Each servo motor must show its ratings and serial number for as long as it runs, so that a fitter can order the right replacement.

The place is the flat, painted top of the aluminium body. Between 60 and 170 mm behind the mounting face, a strip 50 mm wide is free. The surface may reach 100 °C and gets dust, splashes and oily hands. About ten short lines of text must fit. Nothing may need drilling, because the wall below is sealed. We make 500 motors a year, in small batches with changing data.

A self-adhesive film needs no holes and leaves the sealed wall alone. PET, 0.25 mm thick, is stiff enough to lie flat and resists oil.

The label is 23 mm wide and 81 long, laid along the body. It fits the free strip with room on every side, and ten lines get about 8 mm each.

The corners are rounded to 1 mm, since a sharp corner is where a film starts to peel. Laser cutting suits small batches and needs no die.

The part in build123d (millimetres):

```python
"""Nameplate."""

from build123d import *

LABEL_T = 0.25
NAMEPLATE_W = 23
NAMEPLATE_L = 81
LABEL_CORNER = 1


def corners(across, high):
    return [(i * across / 2, j * high / 2) for i, j in ((1, 1), (-1, 1), (-1, -1), (1, -1))]


NAMEPLATE = [(x, y, LABEL_CORNER) for x, y in corners(NAMEPLATE_W, NAMEPLATE_L)]
outline = NAMEPLATE

with BuildPart() as film:
    with BuildSketch() as flat:
        Polygon(*[(x, y) for x, y, _ in outline], align=None)
        fillet(flat.vertices(), outline[0][2])
    extrude(amount=LABEL_T)

result = film.part
```
